Dust on a sliding tube would be carried into its plastic guide. A ring at the guide's mouth has to keep it out.

- The tube is polished aluminium, 40 mm in diameter within 0.15 mm on its mean and 0.35 mm at any point, and moves 150 mm in and out at 20 mm/s, eight hours a day.
- The groove in the guide is 44 mm across and 3 mm wide. The bore on both sides of it is 40.5 mm, and the ring must go in through that bore by hand.
- A tube of exactly 40 mm can stand 0.25 mm off centre; one that measures 39.65 mm across, 0.425 mm.
- It may not scratch the polish, need oil or add noticeable drag to a 300 N drive.
- Quantity: three a year.

Felt wipes a polished surface dry and without scratching. It also folds, so a 44 mm ring passes the 40.5 mm bore and opens out in its groove. A rubber lip would need a mould or a bought size, and would drag more when dry.

The ring is laser-cut from 3 mm sheet, which fills the groove's width, and is 44 mm outside to meet its floor. Its bore is 38.6 mm, so it presses on a 40 mm tube by 0.7 mm all round. At an assumed 0.1 MPa over 377 mm² and a friction of 0.3, that drags by 11 N, 4% of the drive's 300 N.

A tube at its lower limit sets that bore. Where it measures 39.65 mm and leans on the guide, its far side stands 0.85 mm from the guide's bore. The felt reaches 0.95 mm out of that bore, so it still touches. A ring with a 39.4 mm bore would be enough for a tube of exactly 40 mm, which stands at most 0.25 mm off centre. On the thinner tube it would reach only 0.55 mm, and leave a gap of 0.3 mm for dust.

The model, in FreeCAD:

```python
"""Wiper."""

import FreeCAD as App
import Part
from FreeCAD import Vector

SMALL = 40
GROOVE = 44
FELT = 3
SQUEEZE = 0.7  # a side, on a 40 mm tube; the felt needs 0.6 to touch the thinnest tube all round

d = GROOVE
wall = (GROOVE - SMALL) / 2 + SQUEEZE
length = FELT

outer = Part.makeCylinder(d / 2, length)
inner = Part.makeCylinder(d / 2 - wall, length)

result = outer.cut(inner)
Part.show(result)
```
